Covers the electronics on a spraying drone's front deck.

- Datum: deck top, centre line, at the seam with the nose cover; y runs rearward.
- Deck: M4 threads at x = ±80, y = 84.
- Under the cover: two modules, 15 mm high, at x = ±68, y = 18, with their leads.
- Radar: a post, 56 × 24 mm, rises from the deck at y = 16. It carries a 108 mm disc whose underside is 53 mm above the deck, centred at y = -18.
- Battery: its plug, 100 mm wide, comes straight down between y = 55 and 125; its body begins at y = 106.
- Two positioning antennas, 40 mm across with M10 studs, at x = ±166, y = 68. They stand 65 mm above the deck, for a clear view of the sky.
- Sun, rain, chemicals, hose-down.
- 10,000 a year.

Sun and spray decide the material: ASA keeps its strength and colour outdoors without paint. The cover is a 2.5 mm shell, moulded in one upward pull, with its front left open toward the nose cover.

Its top just reaches the radar's disc at 53 mm. A notch 58 mm wide, open to the front, goes round the radar's post with 1 mm to spare.

A walled bay, about 118 mm wide at its top and open to the rear, is let into the back for the battery's plug. It leaves about 7 mm on each side, so a battery lowered a little askew does not strike the cover.

The antennas stand on two round turrets at the outer corners, which lift them to 65 mm while the rest stays low. Their nuts sit inside.

Two wells take the fixing screws down to a 2.5 mm floor on the deck. Short M4 × 8 screws then clamp the plastic directly against metal.

The model, in build123d:

```python
"""Top cover, drawn in the aircraft's coordinates: the brief's datum lies at x = 0, y = -282, z = 727."""

import math
from build123d import *

SIDES = (1, -1)


def tan(degrees):
    return math.tan(math.radians(degrees))


def both_sides(points):
    return points + [(-x, *rest) for x, *rest in reversed(points)]


FRAME_Z = 692
BEAM_H = 62
DECK_T = 4
DECK_TOP = FRAME_Z + BEAM_H / 2 + DECK_T
CROSSBEAM_Y = {"front": -266, "rear": 104}
COVER_SCREWS = [(80, -198), (-80, -198)]
COVER_R, COVER_WALL, SEAM_Y, SEAM_LEAN = 4, 2.5, -282, 0.6
HOOD = [(90, -295, 776), (94, -187, 776), (165, -295, 736), (198, -240, 738), (198, -186, 738), (166, -295, 715), (199, -240, 715), (199, -185, 715)]
RTK, RTK_Z = (166, -214), 792


def outline(points):
    """A closed sketch through (x, y) or (x, y, corner radius)."""
    face = Face(Wire.make_polygon([p[:2] for p in points]))
    for x, y, *radius in points:
        if radius:
            face = face.fillet_2d(radius[0], [min(face.vertices(), key=lambda v: math.hypot(v.X - x, v.Y - y))])
    return face if face.normal_at().Z > 0 else -face


def rounded(width, height, radius, at=(0, 0)):
    face = Face.make_rect(width, height, Plane((*at, 0)))
    return face.fillet_2d(radius, face.vertices())


def feature(solid, at, on, mode):
    """Adds or cuts the solid at one spot of a plane, or at each of a list."""
    add([solid.moved(on.location * Pos(*spot)) for spot in (at if isinstance(at, list) else [at])], mode=mode)


def pad(sketch, start, end, draft=0, on=Plane.XY, mode=Mode.ADD, at=(0, 0)):
    """Extrudes the sketch from start to end, narrowing by the draft."""
    rise = (0, 0, abs(end - start))
    solid = Solid.extrude_taper(sketch.face(), rise, draft) if draft else Solid.extrude(sketch.face(), rise)
    feature(Pos(0, 0, start) * (solid if end > start else solid.mirror(Plane.XY)), at, on, mode)


def revolved(profile):
    return Solid.revolve(Plane.XZ * outline(profile), 360, Axis.Z)


def turned(profile, at=(0, 0), on=Plane.XY, mode=Mode.ADD):
    """Revolves a profile of (radius, height)."""
    feature(revolved(profile), at, on, mode)


def post(d, start, end, draft=0, at=(0, 0), on=Plane.XY, mode=Mode.ADD):
    """A round boss or hole, d across at its start."""
    turned([(0, start), (d / 2, start), (d / 2 - abs(end - start) * tan(draft), end), (0, end)], at, on, mode)


def facets(points):
    """The faceted solid round these corners and their mirror images."""
    with BuildPart() as solid:
        ConvexPolyhedron(both_sides(points))
    return solid.part


def grown(solid, radius):
    """The solid grown all round, which rounds its edges."""
    return solid.solid().offset_3d([], radius, kind=Kind.ARC).fix()


def cover_skin(points, wall):
    return grown(facets(points), COVER_R - wall)


def screw_wells(spots, floor, mouth, on=Plane.XY, wall=0):
    """Tapered wells that take a cover's screws down to the frame; without a wall, with the screws' holes."""
    s = math.copysign(1, mouth - floor)
    with BuildPart() as wells:
        for at in spots:
            bottom = floor + s * (COVER_WALL - wall - (1 if wall else 0))
            post(9 + 2 * wall, bottom, mouth, -1, at, on)
            if not wall:
                post(4.5, floor, bottom, -1, at, on)
    return wells.part


PEDESTAL = (56, 24, 11)


def hood_skin(wall=0):
    with BuildPart() as skin:
        add(cover_skin(HOOD, wall))
        for s in SIDES:
            r = 28 - wall
            turned([(0, 735), (r, 735), (r - 2, RTK_Z - wall, 6 - wall), (0, RTK_Z - wall)], (s * RTK[0], RTK[1]))
        pad(rounded(118 + 2 * wall, 120 + 2 * wall, 12 + wall, (0, -178)), 790, 710, 2, mode=Mode.SUBTRACT)  # bay of the battery's plug
        split(bisect_by=Plane.XY.offset(DECK_TOP))
        add(screw_wells(COVER_SCREWS, DECK_TOP, 790, wall=wall), mode=Mode.SUBTRACT)
    return skin.part


def seam(z, lean):
    """The front edge of a cover that is drawn from height z; it leans back for draft."""
    return Plane((0, SEAM_Y, z), z_dir=(0, 1, -tan(lean)))


with BuildPart() as cover:
    add(hood_skin())
    add(hood_skin(COVER_WALL), mode=Mode.SUBTRACT)
    split(bisect_by=seam(DECK_TOP, SEAM_LEAN))
    pad(rounded(PEDESTAL[0] + 2, 60, 12, (0, CROSSBEAM_Y["front"] - 17)), 770, 785, 1, mode=Mode.SUBTRACT)
    for s in SIDES:
        post(10.6, RTK_Z - 4, RTK_Z + 1, 1, (s * RTK[0], RTK[1]), mode=Mode.SUBTRACT)

result = cover.part
```
